A servo motor in a robot's wrist drives an idler gear that lies beyond the end of the motor's shaft, and this pinion joins the two. Measured from the shaft's collar, which is 25 mm in diameter, the shaft is 19 mm in diameter and 32 mm long, with a key 6 mm wide, 26 mm long and 2.5 mm proud, and an M8 thread 22 mm deep in its end. The idler has 95 teeth of module 2, 20 degrees, no profile shift, at 125 mm centre distance; its teeth lie from 42 to 54 mm past the collar, and a cover's wall is at 70 mm. Torque reaches 18 N m in either direction, in oil. One per robot makes 800 a year, and a fitter must be able to take it off.

The centre distance fixes the count: 125 mm at module 2 is 125 teeth in all, so 30 here. The teeth have to sit past the end of the shaft, so the pinion is a long sleeve. A 36 mm hub runs 41 mm from the collar, followed by 13 mm of teeth, 1 mm more than the idler's width.

The bore is 19.02 mm, a close sliding fit that comes off without heat. The keyway runs right through, because it can then be broached. At 18 N m the key carries 1.9 kN, about 30 MPa on its side, and the hub keeps 5.7 mm of wall over it. A hardened washer on the outer end, 23 mm across to span the bore and 4 mm thick, and an M8 × 40 screw into the shaft pull the pinion against the collar. Washer and head end at 66 mm, clear of the cover. The steel is 16MnCr5, case-hardened and ground after hobbing.

The part in build123d (millimetres):

```python
"""Axis 5 pinion."""

import math
from collections import namedtuple
from build123d import *

WRIST = 200
CENTRE = (0, 0)
LEAD_IN = 0.5
RING_LEAD, LIP_LEAD = (2, 30), (6, 2.5)  # lead-ins: of a bore for an O-ring, length and angle; of a shaft for a lip seal, length and rise
PLAY, SPIGOT_PLAY = 0.04, 0.12  # on the diameter: sliding fits; large spigots, and pins in pressed bushes
TIGHT = 0.02
HUB_PRESS = 0.04
PRESS = 0.05
PITCH = {3: 0.5, 4: 0.7, 5: 0.8, 6: 1, 8: 1.25, 10: 1.5, 12: 1.75, 16: 2, 20: 2.5, 24: 3}
TAP_DRILL = {3: 2.5, 4: 3.3, 5: 4.2, 6: 5, 8: 6.8, 10: 8.5, 12: 10.2, 16: 14, 20: 17.5, 24: 21}
CLEAR = {3: 3.4, 4: 4.5, 5: 5.5, 6: 6.6, 8: 9, 10: 11, 12: 13.5, 16: 17.5, 20: 22, 24: 25}
KEYS = {19: (6, 2.5), 28: (8, 3), 104: (16, 4)}  # shaft diameter: width of its DIN 6885 key, and height above the shaft; the shaft of 104 has two keys of a smaller size
AXES = {"X": ((1, 0, 0), (0, 1, 0), (0, 0, 1)), "Y": ((0, 1, 0), (1, 0, 0), (0, 0, 1)), "Z": ((0, 0, 1), (1, 0, 0), (0, 1, 0))}
Motor = namedtuple("Motor", "side pcd screw spigot shaft shaft_length stator brake cap")
Reducer = namedtuple("Reducer", "flange body carrier length low high case_pcd case_count case_screw out_pcd out_count out_screw bore")
Gear = namedtuple("Gear", "module teeth width shift backlash", defaults=[0, 0.08])


def polar(radius, angle, centre=(0, 0)):
    return centre[0] + radius * math.cos(math.radians(angle)), centre[1] + radius * math.sin(math.radians(angle))


def mouth_of(seat):
    """Length and angle of a bore's lead-in."""
    return RING_LEAD if seat.sealed else (LEAD_IN, 45)


def inset(circles, by):
    return [(u, v, r - by) for u, v, r in circles]


def stepped(steps, start=0, inside=False, edge=LEAD_IN):
    """The profile of a shaft or a bore from steps (diameter, end level), its sharp edges chamfered."""
    points, way = [], -1 if inside else 1
    for k, (d, end) in enumerate(steps):
        first, last = (not 0 <= j < len(steps) or way * (d - steps[j][0]) > 2 * edge for j in (k - 1, k + 1))
        points += [(d / 2 - way * edge, start), (d / 2, start + edge)] if first else [(d / 2, start + edge * (abs(d - steps[k - 1][0]) < edge))]
        points += [(d / 2, end - edge), (d / 2 - way * edge, end)] if last else [(d / 2, end)]
        start = end
    return points


def threaded(d, shoulder, length):
    """The profile of a threaded end, from its relief groove at the shoulder to its chamfered tip."""
    pitch, root = math.copysign(PITCH[d], length), d / 2 - 0.7 * PITCH[d]
    return [
        (root, shoulder), (root, shoulder + 2 * pitch), (d / 2, shoulder + 2 * pitch), (d / 2, shoulder + length - 0.7 * pitch),
        (root, shoulder + length)
    ]


def tip_d(gear):
    return gear.module * (gear.teeth + 2 + 2 * gear.shift)


MOTOR_L = Motor(180, 200, 12, 114.3, 28, 58, 170, 60, 45)  # axes 1 to 3
MOTOR_M = Motor(130, 145, 8, 110, 24, 74, 125, 45, 40)  # axis 4
MOTOR_S = Motor(110, 130, 8, 95, 19, 40, 110, 40, 35)  # axes 5 and 6
REDUCER_1 = Reducer(440, 370, 320, 102, 45, 75, 410, 16, 12, 290, 18, 12, 120)
PINION_1, WHEEL_1 = Gear(2, 26, 24), Gear(2, 124, 20)
PINION_4, STAGE_WHEEL = Gear(1.25, 14, 24, 0.3, 0.03), Gear(1.25, 126, 20, -0.3, 0.03)
STAGE_PINION, WHEEL_4 = Gear(2.5, 14, 40, 0.3, 0.05), Gear(2.5, 104, 36, -0.3, 0.05)
PINION_5, IDLER, WHEEL_5 = Gear(2, 30, 13), Gear(2, 95, 12), Gear(2, 60, 12)
KEY_ROOF = 0.3
TILT_BEARING = (80, 110, 16)
STAGE_BEARING = (25, 52, 15)
IDLER_BEARING = (20, 47, 14)
PINION_BEARING = (14, 22, 16)  # bore, outside, width
STAGE_FIT = 0.015
SLEEVE_SEAL = (90, 110, 12)
BUSH = (40, 44, 30)
PIVOT_BEARING = (40, 62, 22)
PIVOT_BALL = 28
STOP_D = 36
STOP_H = 56
STOP_GRIP = 55
NECK_D = 30
NECK_H = 42
NECK_FILLET = 2
ROD_LENGTH = 446
ROD_THREAD = 26
PISTON_T = 18
PISTON_D = 252
PISTON_BOSS = 14
OUTER_SPRING, INNER_SPRING = (250, 25, 4.5, 455), (184, 20, 6.1, 435)  # outside, wire, active coils, free length
SPRING_PLAY = 2
RIDGE_D, RIDGE_BORE = OUTER_SPRING[0] - 2 * OUTER_SPRING[1] - SPRING_PLAY, INNER_SPRING[0] + SPRING_PLAY
SPRING_SEAT = (140, 254, 3)
GUIDE_D = 40
GUIDE_H = 22
BASE_SEAT = 132
TURNTABLE = BASE_SEAT + REDUCER_1.low
CARRIER_END = TURNTABLE - REDUCER_1.length
SLEEVE_D, SLEEVE_BORE, SLEEVE_PILOT, SLEEVE_TOP = SLEEVE_SEAL[0], 80, 96, 350
CHEEK_T = 25
PIN_FLANGE = 84
MOTOR_4_PAD = -153
COVER_FLOOR = -256
WHEEL_4_BORE = 104
FORK_FLOOR = 125
IDLER_POST_D = 40
IDLER_TOP = 54
TILT_SEAT = -97
OUTPUT_6 = 174
TRUNNION_BORE = 40
FLANGE_D = 200
FLANGE_BORE = 100
FLANGE_T = WRIST - OUTPUT_6
SPACER_D, SPACER_L, SPACER_SPIGOT = 188, 62, 6
HOLDER_H = 150
HOLDER_D = 72
SHANK_L = 50
SHANK_D = 30
SHANK_TAIL = 20
SHANK_BORE = 7
TIP_D = 16
CAP_TAPER = [(6 + TIGHT / 2 - run / 20, SHANK_L + run) for run in (-2, 8)]  # ISO 5821: 12 across, 1 in 10
INSULATION = 3
ARM_BUSH_D = 18
ARM_BUSH_REACH = 7
HEAVY_WASHER = (13, 30, 6)
YOKE_T = 20
TRUNNION_L = FORK_FLOOR + 9 + TILT_SEAT
WHEEL_1_BORE = 110
PINION_4_SHANK = 14
PINION_4_ROOT = MOTOR_M.shaft_length - 30
PINION_4_TEETH = 33
PINION_4_PRESS = 0.03
PINION_4_JOURNAL, PINION_4_END = PINION_BEARING[0] - 0.03, MOTOR_4_PAD - PINION_4_ROOT - COVER_FLOOR + PINION_BEARING[2]
STAGE_TEETH = 17
STAGE_SEAT = 28
STAGE_JOURNALS = [STAGE_BEARING[0] + STAGE_FIT, STAGE_SEAT + HUB_PRESS, STAGE_BEARING[0] - TIGHT / 2]
RUNNING, PIVOT_PIN, SLEEVE_L = BUSH[0] - 2 * PLAY, PIVOT_BEARING[0] - PLAY / 2, SLEEVE_TOP - CARRIER_END
TURNED = {
    "guide sleeve": (stepped([(GUIDE_D - SPIGOT_PLAY, GUIDE_H - 1)]), stepped([(25, GUIDE_H - 1)], inside=True)),
    "cable sleeve": (
        stepped([(138, 0), (SLEEVE_PILOT - PLAY, 10), (SLEEVE_D, SLEEVE_L)], -6)[:-2]
        + [(SLEEVE_D / 2, SLEEVE_L - LIP_LEAD[0]), (SLEEVE_D / 2 - LIP_LEAD[1], SLEEVE_L)],
        stepped([(SLEEVE_BORE, SLEEVE_L)], -6, True, 1)
    ),
    "stop pin": (stepped([(STOP_D + PRESS, STOP_H)], -STOP_GRIP, edge=1.5), None),
    "elbow stop pin": (
        [
            *stepped([(STOP_D + PRESS, 0)], -STOP_GRIP, edge=1.5)[:2], *stepped([(STOP_D + PRESS, 0)], -STOP_GRIP)[2:],
            (NECK_D / 2, 0, NECK_FILLET), *stepped([(NECK_D, NECK_H)], edge=1.5)[2:]
        ],
        None
    ),
    "trunnion pin": (stepped([(PIVOT_PIN, 0), (PIN_FLANGE, 10)], -CHEEK_T - PIVOT_BALL - 1, edge=1), None),
    "crank pin": (stepped([(PIVOT_PIN, 0), (PIN_FLANGE, 10)], -107, edge=1), None),
    "insulating bush": (
        stepped([(ARM_BUSH_D - PLAY, 0), (HEAVY_WASHER[1], INSULATION)], -YOKE_T - INSULATION - ARM_BUSH_REACH),
        [(6.25, -YOKE_T - INSULATION - ARM_BUSH_REACH), (6.25, INSULATION)]
    ),
    "piston rod": ([*stepped([(RUNNING, ROD_LENGTH)], edge=1.5), *threaded(24, ROD_LENGTH, ROD_THREAD)], None),
    "piston": (
        stepped([(PISTON_D, 0), (RIDGE_D, PISTON_BOSS)], -PISTON_T, edge=1),
        stepped([(CLEAR[20], 0), (BUSH[0], PISTON_BOSS)], -PISTON_T, True)
    ),
    "spring seat": (
        stepped([SPRING_SEAT[1:], (RIDGE_D, SPRING_SEAT[2] + PISTON_BOSS)], edge=1),
        stepped([SPRING_SEAT[::2], (RIDGE_BORE, SPRING_SEAT[2] + PISTON_BOSS)], inside=True, edge=1)
    ),
    "idler post": (
        stepped([(24 - PLAY, 0), (IDLER_POST_D, 24), (27, 26), (IDLER_BEARING[0] - TIGHT / 2, IDLER_TOP - 0.5)], -4.5),
        [(CLEAR[8] / 2, -4.5), (CLEAR[8] / 2, IDLER_TOP - 0.5)]
    ),
    "wrist trunnion": (
        stepped([(TILT_BEARING[0] - PLAY, 12), (TILT_BEARING[0] + TIGHT, TRUNNION_L - 6), (88, TRUNNION_L)]),
        stepped([(TRUNNION_BORE, TRUNNION_L)], inside=True, edge=1.5)
    ),
    "tool flange": (stepped([(FLANGE_D, 0)], -FLANGE_T - 4, edge=1.5), None),
    "gun spacer": (
        stepped([(FLANGE_BORE - PLAY, 0), (SPACER_D, SPACER_L), (FLANGE_BORE - PLAY, SPACER_L + SPACER_SPIGOT)], -SPACER_SPIGOT),
        stepped([(84, SPACER_L + SPACER_SPIGOT)], -SPACER_SPIGOT, True)
    ),
    "electrode holder": ([(19, -HOLDER_H), (20, 1 - HOLDER_H), (HOLDER_D / 2, -66), (HOLDER_D / 2, -1), (HOLDER_D / 2 - 1, 0)], None),
    "electrode shank": (
        [*threaded(16, 0, -SHANK_TAIL)[::-1], *stepped([(SHANK_D, SHANK_L - 12), (TIP_D, SHANK_L - 2)]), *CAP_TAPER],
        [(SHANK_BORE / 2, -SHANK_TAIL), (SHANK_BORE / 2, CAP_TAPER[1][1])]
    ),
    "axis 1 pinion": (
        stepped([(44, 27), (tip_d(PINION_1), 27 + PINION_1.width)]), stepped([(MOTOR_L.shaft + 0.02, 27 + PINION_1.width)], inside=True)
    ),
    "axis 1 wheel": (stepped([(tip_d(WHEEL_1), WHEEL_1.width)]), stepped([(WHEEL_1_BORE, WHEEL_1.width)], inside=True)),
    "axis 4 pinion": (
        stepped([
            (PINION_4_SHANK + PINION_4_PRESS, PINION_4_TEETH), (tip_d(PINION_4), PINION_4_TEETH + PINION_4.width),
            (PINION_4_JOURNAL, PINION_4_END)
        ]),
        None
    ),
    "stage wheel": (stepped([(48, 4), (tip_d(STAGE_WHEEL), 4 + STAGE_WHEEL.width)]), stepped([(STAGE_SEAT, 4 + STAGE_WHEEL.width)], inside=True)),
    "stage shaft": (
        stepped([
            (STAGE_JOURNALS[0], 15), (30, STAGE_TEETH), (tip_d(STAGE_PINION), STAGE_TEETH + STAGE_PINION.width), (STAGE_JOURNALS[1], 84.5),
            (STAGE_JOURNALS[2], 99.5)
        ]),
        None
    ),
    "axis 4 wheel": (stepped([(132, 4), (tip_d(WHEEL_4), 4 + WHEEL_4.width)]), stepped([(WHEEL_4_BORE, 4 + WHEEL_4.width)], inside=True)),

    "axis 5 pinion": (
        stepped([(36, 41), (tip_d(PINION_5), 41 + PINION_5.width)]), stepped([(MOTOR_S.shaft + 0.02, 41 + PINION_5.width)], inside=True)
    ),
    "idler gear": (
        stepped([(62, 16), (tip_d(IDLER), 16 + IDLER.width)], -3),
        stepped([(42, 0), (IDLER_BEARING[1] - TIGHT, 16 + IDLER.width)], -3, True)
    ),
    "axis 5 wheel": (stepped([(tip_d(WHEEL_5), WHEEL_5.width)]), stepped([(MOTOR_S.shaft + 0.02, WHEEL_5.width)], inside=True)),
}
TOOTHED = {  # the teeth, where they start, and the keyed shaft
    "axis 1 pinion": (PINION_1, 27, MOTOR_L.shaft), "axis 1 wheel": (WHEEL_1, 0, None), "axis 4 pinion": (PINION_4, PINION_4_TEETH, None),
    "stage wheel": (STAGE_WHEEL, 4, STAGE_SEAT), "stage shaft": (STAGE_PINION, STAGE_TEETH, None), "axis 4 wheel": (WHEEL_4, 4, WHEEL_4_BORE),
    "axis 5 pinion": (PINION_5, 41, MOTOR_S.shaft), "idler gear": (IDLER, 16, None), "axis 5 wheel": (WHEEL_5, 0, MOTOR_S.shaft),
}


def spot(way, level=0, at=CENTRE, turn=0):
    """The plane at a point of a face; its x lies at the angle turn."""
    w, u, v = map(Vector, AXES[way[1]])
    c, s = polar(1, turn)
    return Plane(w * level + u * at[0] + v * at[1], x_dir=u * c + v * s, z_dir=w if way[0] == "+" else -w)


def across(axis, level=0):
    """The sketch plane square to an axis."""
    return spot("-Y" if axis == "Y" else "+" + axis, level)


def hull(circles):
    """The face that a band round the circles encloses."""
    with BuildSketch() as sketch:
        if len(circles) == 1:
            with Locations(circles[0][:2]):
                Circle(circles[0][2])
        else:
            pairs = list(zip(circles, circles[1:] + circles[:1]))
            normals = [math.degrees(math.atan2(b[1] - a[1], b[0] - a[0]) - math.acos((a[2] - b[2]) / math.dist(a[:2], b[:2]))) for a, b in pairs]
            with BuildLine():
                for (a, b), here, onward in zip(pairs, normals, normals[1:] + normals[:1]):
                    Line(polar(a[2], here, a), polar(b[2], here, b))
                    CenterArc(b[:2], b[2], here, (onward - here) % 360)
            make_face()
    return sketch.face()


def figure(corners):
    """A face from corners (u, v), or (u, v, radius) where they are rounded."""
    area = sum(a[0] * b[1] - a[1] * b[0] for a, b in zip(corners, corners[1:] + corners[:1]))
    with BuildSketch() as sketch:
        Polygon(*[c[:2] for c in (corners if area > 0 else corners[::-1])], align=None)
        for u, v, r in (c for c in corners if len(c) == 3):
            fillet(sketch.vertices().sort_by_distance((u, v, 0))[0], r)
    return sketch.face()


def prism(outline, axis, low, high):
    """A face, or a hull of circles, extruded along an axis."""
    face = hull(outline) if isinstance(outline, list) else outline
    with BuildPart() as part:
        extrude(across(axis, low) * face, high - low, dir=AXES[axis][0])
    return part.part


def turned(profile, axis="Z", at=CENTRE):
    """A profile of (radius, level) revolved about an axis."""
    w, u, _ = map(Vector, AXES[axis])
    origin = spot("+" + axis, 0, at).origin
    with BuildPart() as part:
        revolve(Plane(origin, x_dir=u, z_dir=u.cross(w)) * figure(profile), Axis(origin, w))
    return part.part


def pilot(holes):
    """Diameter and full depth of the drill that opens these holes."""
    if holes.kind == "tap":
        return TAP_DRILL[holes.d], holes.depth + 2 * PITCH[holes.d]
    return (holes.d - 0.2, holes.depth + 0.5) if holes.kind == "ream" else (holes.d, holes.depth)


def drill(*patterns):
    """Takes patterns of holes out of the part being built."""
    cutters = []
    for holes in patterns:
        d, depth = pilot(holes)
        floor = {"tap": [(holes.d / 2, -holes.depth), (d / 2, -holes.depth)], "ream": [(holes.d / 2, -depth)], "drill": []}[holes.kind]
        cutter = turned([(0, 0), (holes.d / 2, 0), *floor, (d / 2, -depth), (0, -depth - 0.3 * d)])
        cutters += [spot(holes.way, holes.level, point).location * cutter for point in holes.points]
    add(cutters, mode=Mode.SUBTRACT)


def mill(*seats):
    """Takes milled faces and bores out of the part being built; a bore that fits has a lead-in."""
    for seat in seats:
        cutters, sign = [], 1 if seat.way[0] == "+" else -1
        for circles in seat.outlines:
            r, top = circles[0][2], seat.height
            if len(circles) == 1:
                inner = r - seat.band if seat.band else 0
                lead, angle = mouth_of(seat)
                mouth = [(r, top - lead), (r + lead * math.tan(math.radians(angle)), top)] if seat.fit else [(r, top)]
                cutters.append(spot(seat.way, seat.level, circles[0]).location * turned([(inner, 0), (r, 0), *mouth, (inner, top)]))
            else:
                face = hull(circles) - hull(inset(circles, seat.band)) if seat.band else hull(circles)
                cutters.append(prism(face, seat.way[1], *sorted((seat.level, seat.level + sign * top))))
        add(cutters, mode=Mode.SUBTRACT)


def lathe_piece(name, holes=(), seats=None, axis="Z"):
    outer, inner = TURNED[name]
    with BuildPart() as part:
        add(turned(outer + (inner or [(0, outer[0][1]), (0, outer[-1][1])])[::-1], axis))
        if seats:
            mill(*seats.values())
        if holes:
            drill(*holes)
    return part.part


def toothed(gear):
    """The outline of involute teeth of 20 degrees, with a tooth on +x."""
    pressure, pitch = math.radians(20), gear.module * gear.teeth / 2
    base, root, tip = pitch * math.cos(pressure), pitch + gear.module * (gear.shift - 1.25), tip_d(gear) / 2 + 0.1
    thick = gear.module * (math.pi / 2 + 2 * gear.shift * math.tan(pressure)) - gear.backlash

    def flank(r, tooth, side):
        roll = math.acos(min(base / r, 1))
        return polar(r, 360 * tooth / gear.teeth + side * math.degrees(thick / (2 * pitch) + math.tan(pressure) - pressure - math.tan(roll) + roll))

    foot, edges = max(base, root), []
    shares = ((0, 0.04, 0.15), (0.15, 0.3, 0.5), (0.5, 0.75, 1)) if gear.teeth < 20 else ((0, 0.5, 1),)  # a small pinion's flank takes three arcs
    for k in range(gear.teeth):
        edges += [Edge.make_line(flank(tip, k, -1), flank(tip, k, 1)), Edge.make_line(flank(root, k, 1), flank(root, k + 1, -1))]
        for side in (1, -1):
            edges += [Edge.make_three_point_arc(*(flank(foot + share * (tip - foot), k, side) for share in arc)) for arc in shares]
            if foot > root:
                edges.append(Edge.make_line(flank(root, k, side), flank(foot, k, side)))
    return Wire(edges)


name = "axis 5 pinion"
holes = ()
seats = None
keys = 1

gear, start, keyed = TOOTHED[name]
gaps = Face(Wire.make_circle(tip_d(gear)), [toothed(gear)])
with BuildPart() as part:
    add(lathe_piece(name, holes, seats))
    if keyed:
        width, height = KEYS[keyed]
        with PolarLocations(0, keys):
            Box(keyed / 2 + height + KEY_ROOF, width, 200, align=(Align.MIN, Align.CENTER, Align.CENTER), mode=Mode.SUBTRACT)
    extrude(Pos(0, 0, start) * gaps, gear.width, dir=(0, 0, 1), mode=Mode.SUBTRACT)

result = part.part
```
